To drop a captured drone we let go of its tether, and this piece holds the mechanism under a shelf. Origin: the shelf's underside, directly over the lever's pivot; y runs to the lever's tail, in mm. The lever is 3 mm steel with an 8 mm round eye on a 3 mm pin at z = -11, and its tail ends at y = 42. A tether ring of 2.5 mm wire hangs on it at y = 6 with up to 110 N. A 5 mm release pin slides along y at z = -13. Shut, its tip is at y = 37, under the tail; it draws back 12, and then the lever swings down 110 degrees and the ring falls off. A heel on the lever's eye, which sweeps 6.5 mm from the pivot, ends that swing: it meets this piece from below at y = -4.2, z = -6.8. The actuator starts at y = 68. The shelf has holes for M3 screws at y = 0 and 48. 100 a year.

Pivot and pin guide must stay in line, so I mill both in one 6061 block, 12 mm wide and 58 mm long.

The lever swings in a 3.4 mm slot, which leaves two 4.3 mm cheeks for its pressed pin. They share about 92 N. At the other end a reamed 5 mm hole, 10 mm long, guides the release pin right beside the tail, so that little of the pin hangs free.

The ring has to stay near the pivot. At 6 mm its 110 N puts 18 N on the release pin; if it slipped out to 20 mm, that would be 59 N, and the pin could jam. So the ring sits in a pocket from y = 4 to 9, closed by a finger that comes down to 0.2 mm above the lever. Even at the pocket's far end it puts only 23 N on the pin. When the lever drops, the ring slides off its end. Two M3 threads hold the block from above.

The model, in CadQuery:

```python
"""Release fork. z = 0 lies under the shelf; y runs from the lever's pivot to the pin's guide."""

import cadquery as cq

PITCH = {2.5: 0.45, 3: 0.5, 4: 0.7, 5: 0.8, 10: 1, 16: 1.5, 21: 1.814}
LEAD_IN = 0.5
DOWEL_D = 3
PIN_D = 5
RELEASE_DROP = 13
LEVER_DROP = 11
LEVER_EYE = 4
LEVER_T = 3
RING_POCKET = (9, 3.3)
FORK_T, FORK_BACK, FORK_GUIDE, FORK_H, FORK_WEB, FORK_SCREWS = 12, -5, (43, 53), 17, 4, (0, 48)


def profile(corners, thickness):
    """A polygon in y and z, extruded evenly about x = 0; a third number rounds that corner."""
    body = (
        cq.Workplane("YZ", origin=(-thickness / 2, 0, 0))
        .polyline([c[:2] for c in corners])
        .close()
        .extrude(thickness)
    )
    for y, z, *r in corners:
        if r:
            body = body.edges(cq.selectors.NearestToPointSelector((0, y, z))).fillet(r[0])
    return body


def block(x, y, z):
    """A box between pairs of limits."""
    return cq.Workplane("XY", origin=(x[0], y[0], z[0])).box(
        x[1] - x[0], y[1] - y[0], z[1] - z[0], centered=False
    )


DOWEL_SEAT = round(DOWEL_D - 0.03, 2)  # pressed in
LEVER_PLAY = 0.2
FORK_THROAT = LEVER_EYE + LEVER_PLAY - LEVER_DROP  # the underside, just over the lever

(near, far), (finger, web), lug, r = FORK_GUIDE, RING_POCKET, -LEVER_DROP - LEVER_EYE, 2.2
outline = [
    (FORK_BACK, 0),
    (far, 0),
    (far, -FORK_H, 1),
    (near, -FORK_H, 1),
    (near, -FORK_WEB, r),
    (finger + 9, -FORK_WEB, 4),
    (finger + 5, FORK_THROAT),
    (finger, FORK_THROAT, 0.5),
    (finger, -web, r),
    (LEVER_EYE, -web, r),
    (LEVER_EYE, lug, LEVER_EYE),
    (FORK_BACK, lug, LEVER_EYE),
]
slot = LEVER_T / 2 + LEVER_PLAY

fork = profile(outline, FORK_T).cut(block((-slot, slot), (FORK_BACK, LEVER_EYE), (lug, FORK_THROAT)))

# The lever's dowel
fork = fork.copyWorkplane(cq.Workplane("YZ", origin=(FORK_T / 2, 0, -LEVER_DROP))).hole(DOWEL_SEAT, FORK_T)

# The pin's guide, with a lead-in
fork = fork.copyWorkplane(cq.Workplane("ZX", origin=(0, far, -RELEASE_DROP))).cskHole(
    PIN_D, PIN_D + 2 * LEAD_IN, 90, far - near
)

# The screws: one clear, one in a blind thread, drilled three pitches deeper
fork = fork.copyWorkplane(cq.Workplane("XY", origin=(0, FORK_SCREWS[0], 0))).hole(3, -FORK_THROAT)
fork = fork.copyWorkplane(cq.Workplane("XY", origin=(0, FORK_SCREWS[1], 0))).cboreHole(
    3 - PITCH[3], 3, 6.3, 6.3 + 3 * PITCH[3]
)

result = fork
```
